Close the rear of a servo motor and carry its rear bearing. Datum: the housing's face; x across, y up, z rearward, mm.

- Housing bore 57; cover bore 53, its rim at z 10.5; 1 mm cord seals both.
- Bearing 26 outside, z -4 to 4, must slide. Behind it, a wave washer in a 1.5 gap, 83 N. Radial load 73 N.
- Rotor: 28 across, to z -5. Its shaft runs on through the bearing to the encoder, 8 across from z 5.
- Stator's end: 33.2 to 52 across, to z 3.3; its bore narrows to 32.1 at z -4. Its connector: 11.6 wide, y 17.4 to 24.8, to z 7.4.
- The plug, 10.4 x 3.3, enters from above at z 5.2. Its hood seats at y 30, with M2.5 screws at x ±9.7.
- M3 tie screws (±17.2, ±27); M2.5 cover screws (±26.5, ±17); M2 encoder feet (±23.7, 0) at z 13.5; M3 earth screw (-14.3, 14.3), lug face at z 7.
- Encoder: 22 across from z 8.5, 40 across from z 11.9.
- IP65, 112 °C; 20,000 a year.

Wells, bosses and pockets on both sides suit die casting, so this is A380 with 1 degree of draft. Only seats, spigots with their grooves, faces, the hood's pad, the window and the holes are machined.

The bearing boss reaches forward into the stator's ring, so most of the bearing sits inside the stator's end. Its seat is 26.02 mm, which lets the bearing slide, with about 3 mm of wall round it. The washer's floor lies 1.5 mm behind the bearing and is 2 mm thick.

Round the boss a well 7.8 mm deep clears the connector by 0.4 mm. A shallow dish on the other side makes room for the encoder, and 2.7 mm of metal remains between the two.

Spigots 3 mm long stand on both faces, each with a groove that squeezes its cord by a fifth. Pockets in the corners sink the tie screws' heads and leave ears 5.5 mm thick. Two bosses in the well give the hood screws 4.6 mm of thread.

The model, in build123d:

```python
"""Rear shield."""

from math import cos, radians, sin
from build123d import *

SHIELD_X = -92
COVER_X = -102.5
SHIELD_L = SHIELD_X - COVER_X
DRAFT = 1
LEAD_IN = 0.4
BODY_W, BODY_FLAT, BODY_FLUTE_R, EDGE_R = 60, 39.4, 6, 1.5
TIE_X = 17.2
TIE_Y = 27
TIE_HOLE_D = 3.3
TIE_EAR_T, TIE_POCKET_R = 5.5, 3
STATOR_SEAT_D = 57
COVER_SEAT_D = 53
SPIGOT_L = 3
SPIGOT_PLAY = 0.05
GROOVE_AT = 0.7
GROOVE_W = 1.3
GROOVE_DEPTH = 0.8
REAR_BEARING = (10, 26, 8)
REAR_BEARING_X = -88
REAR_BEARING_BACK = REAR_BEARING_X - REAR_BEARING[2]
WAVE_GAP = 1.5
WELL_D, WELL_DEPTH, BOSS_D, DISH_D = 53, 7.8, 32, 48.4
POWER_WINDOW, WINDOW_R, WINDOW_DEPTH = (11.4, 4.6), 2, 5.4
EARTH_R = 20.2
EARTH_ANGLE = 135
EARTH_SEAT = 7
EARTH_HOLE_D = 3.2
EARTH_RECESS_D = 6.5
EARTH_RECESS = 1
COVER_SCREW_X = 26.5
COVER_SCREW_Y = 17
PAD_W = 26.6
PAD_STOCK = 0.7
POWER_HOOD_X = -97.2
POWER_SCREW_Y = 9.7
FOOT_SCREW_R = 23.7
FOOT_W = 4.4
FOOT_L = 8
HOOD_TAP = (2.5, 2.05, 4.6, 5.4)
COVER_TAP = (2.5, 2.05, 5, 6.5)
FOOT_TAP = (2, 1.6, 3.5, 4.3)


def polar(r, angle):
    return r * cos(radians(angle)), r * sin(radians(angle))


def corners(x, y):
    return [(x, y), (-x, y), (-x, -y), (x, -y)]


def spigot(seat_d, z, way):
    """Radius and height along a spigot, from its shoulder over the O-ring groove to its tip."""
    r, root = (seat_d - SPIGOT_PLAY) / 2, seat_d / 2 - GROOVE_DEPTH
    steps = [(r, 0), (r, GROOVE_AT), (root, GROOVE_AT), (root, GROOVE_AT + GROOVE_W), (r, GROOVE_AT + GROOVE_W),
             (r, SPIGOT_L - LEAD_IN), (r - LEAD_IN, SPIGOT_L)]
    return [(radius, z + way * rise) for radius, rise in steps]


def outline(points, plane=Plane.XY):
    """A closed outline; a third number rounds that corner."""
    with BuildSketch(plane) as sketch:
        with BuildLine():
            Polyline(*[p[:2] for p in points], close=True)
        make_face()
        for x, y, radius in (p for p in points if len(p) == 3):
            fillet(sketch.vertices().sort_by_distance((x, y, 0))[0], radius)
    return sketch.sketch


def four_ways(quarter):
    """The corners of one quadrant, mirrored about both axes."""
    half = quarter + [(-x, y, *r) for x, y, *r in reversed(quarter) if x]
    return half + [(-x, -y, *r) for x, y, *r in half]


def body_outline(z=0):
    half, flat = BODY_W / 2, BODY_FLAT / 2
    return outline(four_ways([(half, flat, EDGE_R), (flat, flat, BODY_FLUTE_R), (flat, half, EDGE_R)]), Plane.XY.offset(z))


def tapped_hole(thread, drill, length, depth):
    """The room of a blind tapped hole, running down from the origin."""
    with BuildPart() as hole:
        revolve(outline([(0, 1), (thread / 2, 1), (thread / 2, -length), (drill / 2, -length), (drill / 2, -depth),
                         (0, -depth - 0.3 * drill)], Plane.XZ), Axis.Z)
    return hole.part


def window(width, length):
    """The room of a plug's window, running down from the origin."""
    with BuildPart() as room:
        with BuildSketch():
            RectangleRounded(width, length, WINDOW_R)
        extrude(amount=-WINDOW_DEPTH)
    return room.part


BOSS_Z, WAVE_FLOOR = SHIELD_X - REAR_BEARING_X, SHIELD_X - REAR_BEARING_BACK + WAVE_GAP
EARTH_AT, FOOT_SCREWS = polar(EARTH_R, EARTH_ANGLE), [(FOOT_SCREW_R, 0), (-FOOT_SCREW_R, 0)]
REAR_SEAT_D, REAR_THROAT_D = REAR_BEARING[1] + 0.02, 14  # the rear bearing slides
REAR_BORE = [(REAR_SEAT_D / 2 + LEAD_IN, BOSS_Z), (REAR_SEAT_D / 2, BOSS_Z + LEAD_IN), (REAR_SEAT_D / 2, WAVE_FLOOR), (REAR_THROAT_D / 2, WAVE_FLOOR)]


def rear_shield_body(stock=0):
    tip = SHIELD_L + SPIGOT_L
    with BuildPart() as shield:
        extrude(body_outline(-stock), SHIELD_L + 2 * stock, taper=DRAFT)
        with BuildSketch(Plane.XY.offset(-stock)):
            Rectangle(PAD_W, BODY_W / 2 + PAD_STOCK, align=(Align.CENTER, Align.MIN))  # milled level with the housing, under the gasket
        extrude(amount=SHIELD_L + 2 * stock, taper=DRAFT)
        with BuildSketch(Plane.XY.offset(TIE_EAR_T)):
            with Locations(*corners(TIE_X + TIE_POCKET_R, TIE_Y + TIE_POCKET_R)):
                RectangleRounded(4 * TIE_POCKET_R, 4 * TIE_POCKET_R, TIE_POCKET_R)
        extrude(amount=SHIELD_L, taper=-DRAFT, mode=Mode.SUBTRACT)
        # Both spigots, the well for the header, the bearing boss and the dish under the encoder
        revolve(outline([(0, 0), *spigot(STATOR_SEAT_D, 0, -1), (0, -SPIGOT_L)], Plane.XZ), Axis.Z)
        revolve(outline([(0, SHIELD_L), *spigot(COVER_SEAT_D, SHIELD_L, 1), (0, tip)], Plane.XZ), Axis.Z)
        revolve(outline([(0, -SPIGOT_L), (WELL_D / 2, -SPIGOT_L), (WELL_D / 2 - 0.5, WELL_DEPTH, 1), (BOSS_D / 2 + 0.4, WELL_DEPTH, 1),
                         (BOSS_D / 2, 0), (0, 0)], Plane.XZ), Axis.Z, mode=Mode.SUBTRACT)
        with BuildSketch():
            Circle(BOSS_D / 2)
        extrude(amount=BOSS_Z, taper=3)
        with BuildSketch(Plane.XY.offset(WELL_DEPTH + 0.5)):
            with Locations((POWER_SCREW_Y, 25), (-POWER_SCREW_Y, 25)):
                Circle(2.8)
        extrude(amount=-4.7, taper=4)
        with BuildSketch(Plane.XY.offset(EARTH_SEAT)):
            with Locations(EARTH_AT):
                Circle(3.2)
        extrude(amount=WELL_DEPTH - EARTH_SEAT, taper=-5)
        floor = WAVE_FLOOR + 2
        dish = [(REAR_THROAT_D / 2 + 0.25, floor), (12.5, floor, 0.8), (13, SHIELD_L, 0.8), (DISH_D / 2 - 0.3, SHIELD_L, 0.8), (DISH_D / 2, tip)]
        revolve(outline([(0, BOSS_Z), *REAR_BORE, *dish, (0, tip)], Plane.XZ), Axis.Z, mode=Mode.SUBTRACT)
        with BuildSketch(Plane.XY.offset(tip)):
            with Locations(*FOOT_SCREWS):
                RectangleRounded(FOOT_W, FOOT_L, 1.5)
            Circle(DISH_D / 2 + 0.8, mode=Mode.INTERSECT)
        extrude(amount=-SPIGOT_L, taper=-3)
    return shield.part


tip = SHIELD_L + SPIGOT_L
with BuildPart() as shield:
    add(rear_shield_body())
    split(bisect_by=Plane.XZ.offset(-BODY_W / 2))
    with Locations(*corners(TIE_X, TIE_Y)):
        Hole(TIE_HOLE_D / 2)
    # Holes for the earth, cover, encoder and hood screws, and the plug's window
    with Locations((*EARTH_AT, tip)):
        CounterBoreHole(EARTH_HOLE_D / 2, EARTH_RECESS_D / 2, SPIGOT_L + EARTH_RECESS)
    with Locations(*[(x, y, SHIELD_L) for x, y in corners(COVER_SCREW_X, COVER_SCREW_Y)]):
        add(tapped_hole(*COVER_TAP), mode=Mode.SUBTRACT)
    with Locations(*[(x, y, tip) for x, y in FOOT_SCREWS]):
        add(tapped_hole(*FOOT_TAP), mode=Mode.SUBTRACT)
    with Locations(Plane((0, BODY_W / 2, SHIELD_X - POWER_HOOD_X), x_dir=(1, 0, 0), z_dir=(0, 1, 0))):
        add(window(*POWER_WINDOW), mode=Mode.SUBTRACT)
        with GridLocations(2 * POWER_SCREW_Y, 0, 2, 1):
            add(tapped_hole(*HOOD_TAP), mode=Mode.SUBTRACT)

result = shield.part
```
